A toy robot skates on two legs, and this piece is the leg between body and foot. Measure x down from its pivot and z outward from the robot's middle.

- Pivot: a peg on the body, 3.6 mm at its tip (z = 17) and widening 0.6° a side toward the body's face at z = 9.4.
- Drive: a 13 mm round eccentric with 2.8 mm throw, its shaft at x = 17.5. It turns between a disc at z = 10.8 and a 25.4 mm wheel whose back is at z = 13.55.
- Ankle: the foot's 4 mm journal at x = 44.3, ending at z = 20.6. The foot's own face is at z = 13.2. A hollow wheel, 20.6 mm inside, surrounds the journal from z = 18.55 outward.

The leg swings 9.2° each way. The foot stands on points at z = 12.9, 16.7 and 24.5 and must stay flat even when play lets the leg lean sideways. Stalled, the eccentric pushes with 3.7 N at mid-stroke. Make 400,000 a year.

The gap at the drive sets the thigh: 2.5 mm thick, from z = 10.9 to 13.4. Below the upper wheel the link steps outward to a shin from 13.4 to 17.3. That step is also the parting line, so a plain two-part mould forms it in ABS.

The window is 13.25 mm wide, 0.25 more than the eccentric. It is 19.4 mm long: 13, twice the 2.8 throw, and 0.8 spare. A 2.3 mm frame surrounds it.

The pivot's bore has the peg's taper, so it bears along all of its 6.1 mm but the lead-in.

The ankle decides whether the foot stays flat. Its eye reaches into the hollow wheel and bears only on a 0.8 mm land round z = 20, between the foot's contacts. Inward of that, the bore flares by 0.3 mm up and down, so a leaning leg rocks on the land and doesn't tip the foot.

CAD program (CadQuery, mm):

```python
"""Leg link. Hangs from the gearbox's peg along x: the window follows the eccentric, the eye takes the foot's journal."""

from math import radians, tan
import cadquery as cq

WALL = 1.3
DRAFT, RIB_DRAFT = 1.0, 0.6
LEAD = 0.3  # lead-in on pegs, shafts and bores
PLAY = 0.25
BEARING = 0.12
FLOAT = 0.2  # end float
LEG = 44.3  # leg pivot to ankle
PIVOT = 17.5  # leg pivot above the hip shaft
THROW = 2.8  # of the eccentrics
CASE_W = 9.4
DISC_Z = CASE_W + FLOAT
DISC_T = 1.2
ECCENTRIC_D = 13
LINK_Z = (DISC_Z + DISC_T + FLOAT / 2, 13.4, 17.3)  # inner face, step, outer face of the shin
LINK_PIN_D, LINK_PIN_W, LINK_W = 3.6, 17, 6.2  # the peg on the gearbox that a leg hangs from, and the link's width
LINK_HEAD, LINK_HEAD_Z = 6.4, (CASE_W + FLOAT / 2, 15.6)
WINDOW_L, WINDOW_R, FRAME_W = ECCENTRIC_D + 2 * THROW + 0.8, 3.5, 2.3
LINK_LAP, ANKLE_EYE = (8.5, 12.3), 7.2  # where thigh and shin overlap, above the ankle
ANKLE_LAND, ANKLE_FLARE = (19.6, 20.4), 0.3
JOURNAL_D = 4


def rise(length, angle=DRAFT):
    return abs(length) * tan(radians(angle))


def drafted(x0, x1, width, radius, z0, z1):
    """A round-cornered bar along x, drawn from z0 to z1, narrowing by the draft."""
    inset = rise(z1 - z0)
    root = cq.Sketch().rect(x1 - x0, width).vertices().fillet(radius)
    tip = cq.Sketch().rect(x1 - x0 - 2 * inset, width - 2 * inset).vertices().fillet(radius - inset)
    return (
        cq.Workplane("XY", origin=((x0 + x1) / 2, 0, z0))
        .placeSketch(root, tip.moved(cq.Location(cq.Vector(0, 0, z1 - z0))))
        .loft(ruled=True)
    )


def turned(profile, x=0):
    """A profile of (radius, z) revolved about the upright axis through x."""
    points = [(0, profile[0][1]), *profile, (0, profile[-1][1])]
    return cq.Workplane("XZ", origin=(x, 0, 0)).polyline(points).close().revolve(360, (0, 0), (0, 1))


inner, step, outer = LINK_Z
window_w, r = ECCENTRIC_D + PLAY, (JOURNAL_D + BEARING) / 2

# thigh, with the window's frame
thigh = drafted(0, LEG - LINK_LAP[0], LINK_W, 0.6, step, inner)
frame = drafted(
    PIVOT - WINDOW_L / 2 - FRAME_W,
    PIVOT + WINDOW_L / 2 + FRAME_W,
    window_w + 2 * FRAME_W,
    WINDOW_R + FRAME_W,
    step,
    inner,
)
window = (
    cq.Workplane("XY", origin=(PIVOT, 0, inner))
    .box(WINDOW_L, window_w, step - inner, centered=(True, True, False))
    .edges("|Z")
    .fillet(WINDOW_R)
)
link = thigh.union(frame).cut(window)

# head, and its bore with the peg's taper, so that it bears all along
head = turned(
    [
        (LINK_HEAD / 2 - rise(step - LINK_HEAD_Z[0]), LINK_HEAD_Z[0]),
        (LINK_HEAD / 2, step),
        (LINK_HEAD / 2 - rise(LINK_HEAD_Z[1] - step), LINK_HEAD_Z[1]),
    ]
)
pin_r = (LINK_PIN_D + BEARING) / 2
mouth_r = pin_r + rise(LINK_PIN_W - LINK_HEAD_Z[0], RIB_DRAFT)
bore = turned(
    [
        (mouth_r + LEAD, LINK_HEAD_Z[0]),
        (mouth_r, LINK_HEAD_Z[0] + LEAD),
        (pin_r, LINK_PIN_W),
    ]
)
link = link.union(head).cut(bore)

# shin and ankle eye
shin = drafted(LEG - LINK_LAP[1], LEG, LINK_W, 0.6, step, outer)
eye = turned(
    [(ANKLE_EYE / 2 + rise(ANKLE_LAND[1] - step), step), (ANKLE_EYE / 2, ANKLE_LAND[1])],
    LEG,
)
pocket = drafted(
    LEG - LINK_LAP[1] + WALL,
    LEG - ANKLE_EYE / 2 - FLOAT,
    LINK_W - 2 * WALL,
    1.4,
    outer,
    step + WALL,
)
flare = (
    cq.Workplane("XY", origin=(LEG, 0, step))
    .ellipse(r + ANKLE_FLARE, r)
    .workplane(offset=ANKLE_LAND[0] - step)
    .circle(r)
    .loft()
)
land = (
    cq.Workplane("XY", origin=(LEG, 0, ANKLE_LAND[0]))
    .circle(r)
    .extrude(ANKLE_LAND[1] - ANKLE_LAND[0])
)
link = link.union(shin).union(eye).cut(pocket).cut(flare).cut(land)

result = link
```
